The main air filter of a laboratory clean bench slides in from the front over a flat steel shelf. A guide on each side must lead it in and stop it at the back. Sizes run from the filter's centre line, its final rear edge and the shelf's top.

- Filter: 780 mm wide, 560 mm deep, about 4 kg. Its rigid frame rides on an 8 mm sponge gasket, which reaches the frame's outer edge.
- Sideways play: 2 mm on each side.
- The technician pushes it in at arm's length and can't see its sides.
- Springs 17 mm across stand 403.5 mm from the centre line, at 30, 280 and 530 mm forward of the rear edge. They must move freely.
- A closing panel crosses 579 mm forward of the rear edge.
- Needed: 800 a year, half of them for each side.

Space beside the filter decides this part. The filter's side is at 390 mm and the springs begin at 403.5 - 8.5 = 395 mm. With 2 mm of play, 3 mm is left. A strip of 1.2 mm DC01 steel standing on edge fits there and clears the springs by 1.8 mm. A foot flange would run under the gasket or the springs, so the strip's lower edge is welded to the shelf.

It is laser cut, folded, and powder coated after welding. At 25 mm high it reaches past the 8 mm gasket and bears on 17 mm of rigid frame.

The rear end folds inward by 30 mm and catches 28 mm of the filter's back edge. The front end flares outward at 15° over 20 mm, which widens the mouth by 5 mm a side for someone working blind. It ends 10 mm short of the closing panel.

The strip is symmetrical about its length, so the same part turned upside down serves the other side.

The part in build123d (millimetres):

```python
"""Filter guide, drawn lying on its side.

x runs forward from the filter's final rear edge, y across the strip from its mid-height, 12.5 above the shelf,
and z outward from its inner face, 392 from the filter's centre line.
"""

from math import radians, tan
from build123d import *

T = 1.2
FILTER = (780, 560)
GUIDE_H = 25
LEAD_IN = (15, 20)


def corners(x0, x1, y0, y1):
    return [(x0, y0), (x1, y0), (x1, y1), (x0, y1)]


plane = Plane.XY
outline = corners(0, FILTER[1] - 10, -GUIDE_H / 2, GUIDE_H / 2)
flanges = {1: [LEAD_IN], 3: [(-90, 30)]}
t = T

def setback(legs):
    return (2 * t if legs[0][0] > 0 else t) * tan(radians(abs(legs[0][0]) / 2)) if legs else 0

points, flat = [Vector(p) for p in outline], []
for i, p in enumerate(points):
    u, v = (p - points[i - 1]).normalized(), (points[(i + 1) % len(points)] - p).normalized()
    flat.append(p + (v * setback(flanges.get((i - 1) % len(points))) - u * setback(flanges.get(i))) / u.cross(v).Z)
with BuildPart() as folded:
    with BuildSketch(plane):
        Polygon(*flat, align=None)
    extrude(amount=t)
    for i, legs in flanges.items():
        a, b = flat[i], flat[(i + 1) % len(flat)]
        at = plane.location * Plane((a + b) / 2, b - a, (b - a).cross(Vector(0, 0, 1))).location
        with BuildSketch(mode=Mode.PRIVATE) as section:
            Rectangle((b - a).length, t, align=(Align.CENTER, Align.MIN))
        for k, (angle, length) in enumerate(legs):
            pivot = Pos(0, 2 * t if angle > 0 else -t)
            revolve(at * section.sketch, Axis((at * pivot).position, at.x_axis.direction * -angle), abs(angle))
            at = at * pivot * Rot(-angle, 0, 0) * pivot.inverse()
            straight = length - setback(legs[k:]) - setback(legs[k + 1:])
            extrude(at * section.sketch, straight)
            at = at * Pos(0, 0, straight)

result = folded.part
```
